A drone pilot's camera, 8 g, is tilted by finger from level to 35° up and must then stay put. This piece holds its right side in a cage plate, and 1,000 a year are needed. Measure from the pivot, on the camera's side face. There the camera has an M2 thread, and its front face is 2.5 mm ahead. The cage plate's inner face is 1.5 mm further out, and the plate is 3 mm thick. Its window is 5.6 x 11 mm with 0.8 mm corners, centred 3 mm below the pivot along a line that leans 35°, its lower end forward. The piece should isolate vibration, stop the camera at both ends of its tilt, and leave nothing standing more than 0.5 mm outside the plate. Expect dust and knocks.

Friction, isolation and soft end stops all point to one piece of moulded silicone. The plug is 0.2 mm a side larger than the window, so it goes in squeezed. A flange reaches 1 mm past it all round and fills the 1.5 mm between plate and camera. The pivot screw draws the camera against that flange, and the friction holds the setting.

A second hole, 6 mm down the lean, takes a short M2 screw and a nut in a hexagon pocket. Tightening it swells the plug in its window. The pocket is 1.6 mm deep for a 1 mm nut, so the nut stays clear of the camera. Both heads sink into 4 mm counterbores, 1.1 deep, and the silicone stands only 0.1 mm outside the plate.

For the stops, a bent fence 1.6 mm wide stands 1 mm in past the camera's side, just ahead of its front face. The upper arm meets the camera at level, the lower one at 35°.

CAD program (CadQuery, mm):

```python
"""Right camera insert."""

from math import cos, radians, sin
import cadquery as cq

CAGE_X = 11.5
CAGE_T = 3
CAGE_OUT = CAGE_X + CAGE_T
TILT_RANGE = (0, 35)
INSERT_SIZE, INSERT_R, INSERT_LEAN, INSERT_PITCH = (5.6, 11), 0.8, 35, 6  # the upper of its two screws is the camera's pivot
CAMERA_W = 20
CAMERA_FRONT = 2.5
INSERT_PROUD, INSERT_PRESS = 0.1, 0.2  # beyond the cage's face, and a side into its window
INSERT_SEAT = (4, 1.1)
INSERT_FLANGE = 1  # lies between the camera and the cage plate
FENCE_W, FENCE_H, FENCE_REACH = 1.6, 1, (4, 7)  # on the flange, above and below the pivot; the camera's front meets it at both ends of its tilt
INSERT_NUT, INSERT_NUT_DEPTH = (4, 1), 1.6  # the lower screw draws this M2 nut up, which swells the insert in its window


def polar(radius, angle):
    return radius * cos(radians(angle)), radius * sin(radians(angle))


def stroke(points, width, bottom, top):
    """A round-ended slot along a polyline."""
    body = cq.Workplane("XY")
    for a, b in zip(points, points[1:]):
        along = cq.Vector(b[0] - a[0], b[1] - a[1], 0)
        middle = ((a[0] + b[0]) / 2, (a[1] + b[1]) / 2, bottom)
        plane = cq.Plane(origin=middle, xDir=along, normal=(0, 0, 1))
        body = body.union(cq.Workplane(plane).slot2D(along.Length + width, width).extrude(top - bottom))
    return body


INSERT_T = CAGE_OUT + INSERT_PROUD - CAMERA_W / 2
INSERT_SCREW = polar(INSERT_PITCH, -90 - INSERT_LEAN)


def insert_window(grow, depth):
    """About the pivot; x points to the camera's rear and y up."""
    plane = cq.Plane(
        origin=(*polar(INSERT_PITCH / 2, -90 - INSERT_LEAN), 0),
        xDir=(*polar(1, -INSERT_LEAN), 0),
        normal=(0, 0, 1),
    )
    return (
        cq.Workplane(plane)
        .rect(INSERT_SIZE[0] + 2 * grow, INSERT_SIZE[1] + 2 * grow)
        .extrude(-depth)
        .edges("|Z")
        .fillet(INSERT_R + grow)
    )


def insert_nut_pocket():
    plane = cq.Plane(
        origin=(*INSERT_SCREW, 0),
        xDir=(*polar(1, 90 - INSERT_LEAN), 0),
        normal=(0, 0, 1),
    )
    return cq.Workplane(plane).polygon(6, INSERT_NUT[0] / cos(radians(30))).extrude(-INSERT_NUT_DEPTH)


def tilted(x, y, tilt):
    c, s = cos(radians(tilt)), sin(radians(tilt))
    return x * c + y * s, y * c - x * s


flange_t = CAGE_X - CAMERA_W / 2
ahead, (low, high) = CAMERA_FRONT + FENCE_W / 2, TILT_RANGE
ends = [tilted(-ahead, reach, tilt) for reach, tilt in ((FENCE_REACH[0], low), (-FENCE_REACH[1], high))]
knee = polar(ahead / cos(radians(high - low) / 2), 180 - (low + high) / 2)
fence = stroke([ends[0], knee, ends[1]], FENCE_W, -flange_t, FENCE_H)
backing = (
    cq.Workplane("XY")
    .polyline([ends[0], knee, (0, 0), (0, ends[0][1])])
    .close()
    .extrude(-flange_t)
)  # backs the fence's upper arm

screws = cq.Workplane("XY", origin=(0, 0, -INSERT_T)).pushPoints([(0, 0), INSERT_SCREW])
holes = screws.circle(1.05).extrude(INSERT_T)
seats = screws.circle(INSERT_SEAT[0] / 2).extrude(INSERT_SEAT[1])

result = (
    insert_window(INSERT_FLANGE + INSERT_PRESS, flange_t)
    .union(backing)
    .union(fence)
    .union(insert_window(INSERT_PRESS, INSERT_T))
    .cut(holes)
    .cut(seats)
    .cut(insert_nut_pocket())
)
```
